A robot arm stands on a welded box pedestal, 580 x 410 mm outside. Its front wall is already designed: 8 mm sheet that covers the front, one whole side and two short returns. The part wanted here closes the rest.
- Datum: the box's centre, x forward. The front wall's free edges stand at x -290, y -125 on the rear face, and at x 210, y 205 on the far side.
- Outside corners of the box have a radius of 20 mm.
- Flat flange plates lie above and below, 365.5 mm apart, and are welded on.
- The arm's drives put up to 1.5 kN m on the box.
- Painted, indoors.
- 40 a year.

What is missing is an L: 500 mm along the far side and 330 mm across the rear. One piece with one bend closes it with two seams, where two flat plates would need a third seam at the corner.

I use 8 mm mild steel, the same as the front wall, so both upright seams are plain butt welds with flush faces. Strength does not ask for it: 1.5 kN m on a box of this size gives around 1 MPa. The thickness serves stiffness and welding.

The blank is a laser-cut rectangle, bent once to 12 mm inside, which gives the 20 mm outside corner. It is 365.5 mm high, so both ends meet the flange plates squarely. There are no holes.

CAD program (CadQuery, mm):

```python
"""Pedestal back. x and y are from the box's centre; z = 0 is the lower end, on the lower flange plate."""

import cadquery as cq

BEAM_H = 200
BEAM_Z = 150
BEAM_TOP = BEAM_Z + BEAM_H
SEAT_H = 16
BED_T = 3.5
RAIL_Z = BEAM_TOP + SEAT_H + BED_T
BLOCK_H = 42
PLATE_T = 24
PLATE_Z = RAIL_Z + BLOCK_H
DECK = PLATE_Z + PLATE_T
FLANGE_T = 19.5
PEDESTAL_TOP = 840
BOX_L, BOX_W, BOX_R = 580, 410, 20
BOX_T = 8
BOX_H = PEDESTAL_TOP - DECK - 2 * FLANGE_T

BOX_RETURN = 80  # length of the front wall's two returns; one seam lies on the rear face, the other on the far side
BOX_SEAMS = ((-BOX_L / 2, BOX_RETURN - BOX_W / 2), (BOX_L / 2 - BOX_RETURN, BOX_W / 2))

result = (
    cq.Workplane("XY")
    .moveTo(*BOX_SEAMS[1])
    .lineTo(-BOX_L / 2 + BOX_R, BOX_W / 2)
    .tangentArcPoint((-BOX_R, -BOX_R))
    .lineTo(*BOX_SEAMS[0])
    .hLine(BOX_T)
    .lineTo(-BOX_L / 2 + BOX_T, BOX_W / 2 - BOX_R)
    .tangentArcPoint((BOX_R - BOX_T, BOX_R - BOX_T))
    .lineTo(BOX_SEAMS[1][0], BOX_W / 2 - BOX_T)
    .close()
    .extrude(BOX_H)
)
```
